- Drives the knuckle of one finger in an air-powered exercise glove: pressure curls the finger, suction straightens it.
- Datum: centre of the first holding band, on the air axis, 12 mm above the glove cloth.
- Clips hold it at 0, 16, 32 and 48 mm. Each band is 7 mm long, with a seat for a 9.4 mm neck.
- At 0 it takes an 8.36 mm spigot, 6 mm deep. At 48 mm it enters an equal socket in the next air part.
- A strip with pleats 3.2 mm high lies on the cloth below. The assembly bends about a line 11.7 mm under the air axis.
- Bend: 74° over the length.
- Thrust: 14 N at 120 kPa. Pressure may reach 150 kPa; suction is 55 kPa.
- Must be phthalate-free. The maker's hollow-ware machines don't run polyurethane.
- 120,000 a year.

Thrust sets the diameter: 14 N at 0.12 MPa needs 117 mm², or 12.2 mm effective. Folds from 9.4 to 17 mm across, with a wall of 0.5 mm at the neck and 0.27 mm at the crest, are 8.4 and 16.5 mm across inside. Their mean of 12.4 mm gives 121 mm² and 14.5 N. Their underside clears the pleats by 12 - 8.5 - 3.2 = 0.3 mm.

The part is hollow with closed folds, so it is blow-moulded. Soft PVC of 85 Shore A, in a phthalate-free grade, replaces the polyurethane that the maker can't run.

A plain two-part mould can't blow these folds. With an even 0.5 mm, the wall of a group would take 35 x 0.5 x 40 = 700 mm³ of PVC, and even a solid 9.4 mm rod has only 625 mm³ in a 9 mm gap; a 0.5 mm tube would thin to about 0.09 mm. So the mould has a split ring between each two folds, and closes along the axis from 35 to 9 mm a group while the tube is blown, a stroke of 78 mm for the three. The wall then thins only as its girth grows, to 0.5 x 8.9 / 16.7 = 0.27 mm at the crest. The model has this thinner crest, and a straight taper along the flanks.

Three groups of four folds fill the 9 mm gaps between the bands. Each holds 35 mm of wall. At 25° a group's top needs 9 + 20.2 x 0.44 = 18 mm, so the folds open without the wall having to stretch taut.

The near end is a plain cuff and the far end steps down to an 8.36 mm spigot. Bonded 6 mm deep, a lap has 158 mm². Plain hoop stress at the crest is 0.15 x 8.5 / 0.27 = 4.7 MPa, against a strength of 20 MPa; bending in the folds comes on top.

The model, in CadQuery:

```python
"""Long bellows."""

import math
import cadquery as cq

PITCH = 16  # a band and a group of folds
BAND = 7
FOLDS, FOLD_D, CREST_R, ROOT_R = 4, 17, 0.8, 0.3
FOLD_PITCH = (PITCH - BAND) / FOLDS
SKIN, NECK_D = 0.5, 9.4
CREST_SKIN = 0.27  # the mould closes along the axis while the tube is blown, so the wall thins only as its girth grows
LAP, BOND = 6, 0.02  # a spigot is solvent-bonded into the cuff of the next bellows, whose bore the blow pin sizes; the bond line
CUFF_END, SPIGOT_D = BAND / 2 - LAP, NECK_D - 2 * (SKIN + BOND)
GROUPS = 3  # groups of folds


def sin(degrees):
    return math.sin(math.radians(degrees))


def cos(degrees):
    return math.cos(math.radians(degrees))


def fold_arcs(middle, inset):
    """The arcs of one group of folds, as (radius, y) points; inset is 0 on the outside and the skin on the inside, where it shrinks to CREST_SKIN at the crests."""
    root, crest, half = NECK_D / 2 + ROOT_R, FOLD_D / 2 - CREST_R, FOLD_PITCH / 2
    crest_r = CREST_R - inset * CREST_SKIN / SKIN
    lean = math.degrees(math.acos((crest_r + ROOT_R + inset) / math.hypot(half, crest - root)) - math.atan2(crest - root, half))
    arc = lambda r, y, radius, a, b: [(r + radius * sin(turn), y + radius * cos(turn)) for turn in (a, (a + b) / 2, b)]
    ys = [middle + (k - (FOLDS - 1) / 2) * FOLD_PITCH for k in range(FOLDS)]
    arcs = [arc(root, ys[0] - half, ROOT_R + inset, -90, -lean)]
    for y in ys:
        arcs += [arc(crest, y, crest_r, 180 - lean, lean), arc(root, y + half, ROOT_R + inset, 180 + lean, 270 if y == ys[-1] else 360 - lean)]
    return arcs


def bellows_form(groups, inset=0, spout=0):
    """The outer shape, or with inset the air in it: a cuff, the folds, and a spigot. spout is what is trimmed off each open end."""
    end, neck = groups * PITCH, NECK_D / 2 - inset
    spigot, back = SPIGOT_D / 2 - inset, inset / 4
    tip = [(neck, 0.2 - BAND / 2 - back), (spigot, CUFF_END - back), (spigot, BAND / 2 + spout), (0, BAND / 2 + spout)]
    mouth = (neck, CUFF_END - spout)
    profile = cq.Workplane("XY").moveTo(*mouth)
    for k in range(groups):
        for start, middle, stop in fold_arcs((k + 0.5) * PITCH, inset):
            profile = profile.lineTo(*start).threePointArc(middle, stop)
    for r, y in tip:
        profile = profile.lineTo(r, end + y)
    return profile.lineTo(0, mouth[1]).close().revolve(360, (0, 0, 0), (0, 1, 0))


result = bellows_form(GROUPS).cut(bellows_form(GROUPS, SKIN, 1))
```
